Guests see this frame round the upright touchscreen of an indoor rental robot, and they grip it and knock against it. Measured from the middle of the glass's front face, the glass is 418 mm wide and 718 mm high with 9 mm corner radii, must lie flush in the frame, and has a 3 mm sponge strip round its edge that should be squeezed by about a third. A metal back closes the unit 55 mm behind the front and offers M3 nuts 38 mm behind the front, one half way up each long side and two on each short side, 120 mm left and right of the middle; 200 are needed a year.

A tray this large would need a big injection mould, which 200 a year can't repay. I vacuum-form it from white ABS over one tool and rout the window afterwards. A 4 mm sheet stretched 1.4 times over front and sides ends near 3 mm. Held only at its corners and by one screw half way, a long side of that thickness is too weak for a hand on the rim: an outward pull of 20 N between them bows it by about 11 mm (20 x 367³ / (192 x 2200 MPa x 205 mm⁴)), and even the strip's own push bows it enough to lose most of the squeeze. So there is a screw every 120 mm, five in each long side and three in each short one. The same pull then bows the side by 0.4 mm (20 x 120³ / (192 x 2200 x 205)) and tips the rim, which stands 38 mm in front of the screws, by about 0.8 mm more (20 x 38³ / (3 x 2200 x 203), if 90 mm of the wall share it): about 1.2 mm in all. That is still a little more than the 1 mm by which the strip is squeezed, so while a hand pulls that hard the frame can part from the strip there; it closes again when the hand lets go. The strip's even push bows the side about 90 times less than with the one screw ((367 / 120)⁴).

I ask the designer of the metal back for ten more M3 nuts, also 38 mm behind the front: in each long side 120 and 240 mm above and below the middle, and one in the middle of each short side.

The front measures 434 x 734 mm, 8 mm more than the glass on every side, with a 6 mm rounded edge. The sides run 55 mm back to the metal plate and flare by 3 degrees, so the part lifts off its tool.

The window is 422 x 722 mm. That leaves a 2 mm gap round the glass, which squeezes the 3 mm strip by a third, and the screws hold the sides in against its push. Sixteen 3.4 mm holes in the sides take the M3 screws, so none is in the front face. As the sides flare, the heads still show from straight ahead, as bumps of about 2 mm at the edge.

The part in CadQuery (millimetres):

```python
"""Screen housing."""

import math
import cadquery as cq

WALL = 3.0
GLASS_W = 418
GLASS_H = 718
GLASS_R = 9
HOUSING_RIM, HOUSING_D, HOUSING_EDGE, HOUSING_DRAFT = 8, 55, 6, 3
GLASS_GAP = 2
SIDE_SCREW_DEPTH = 38
END_SCREWS = 240
SIDE_SCREWS = (-240, -120, 0, 120, 240)  # so close that a hand on the rim can't bow the thin wall

HOUSING_W, HOUSING_H, HOUSING_R = GLASS_W + 2 * HOUSING_RIM, GLASS_H + 2 * HOUSING_RIM, GLASS_R + HOUSING_RIM
FLARE = math.tan(math.radians(HOUSING_DRAFT))
HOUSING_SCREWS = [
    cq.Plane(
        origin=(x + u * FLARE * SIDE_SCREW_DEPTH, y + v * FLARE * SIDE_SCREW_DEPTH, -SIDE_SCREW_DEPTH),
        normal=(u, v, FLARE),
    )
    for x, y, u, v in
    [(s * HOUSING_W / 2, y, s, 0) for s in (1, -1) for y in SIDE_SCREWS] +
    [(x, s * HOUSING_H / 2, 0, s) for s in (1, -1) for x in (-END_SCREWS / 2, 0, END_SCREWS / 2)]
]


def housing_form(wall=0.0, past=0.0):
    """The solid screen housing, or its room, which runs on past the rim."""
    grow = FLARE * (HOUSING_D + past) - wall
    rim = (
        cq.Sketch()
        .rect(HOUSING_W + 2 * grow, HOUSING_H + 2 * grow)
        .vertices()
        .fillet(HOUSING_R + grow)
        .reset()
    )
    return (
        cq.Workplane("XY", origin=(0, 0, -HOUSING_D - past))
        .placeSketch(rim)
        .extrude(HOUSING_D + past - wall, taper=HOUSING_DRAFT)
        .faces(">Z")
        .edges()
        .fillet(HOUSING_EDGE - wall)
    )


glass_opening = (
    cq.Workplane("XY")
    .box(GLASS_W + 2 * GLASS_GAP, GLASS_H + 2 * GLASS_GAP, 20)
    .edges("|Z")
    .fillet(GLASS_R + GLASS_GAP)
)

result = housing_form().cut(housing_form(WALL, 10)).cut(glass_opening)
for plane in HOUSING_SCREWS:
    result = result.cut(cq.Workplane(plane).workplane(offset=-6).circle(3.4 / 2).extrude(8))
```
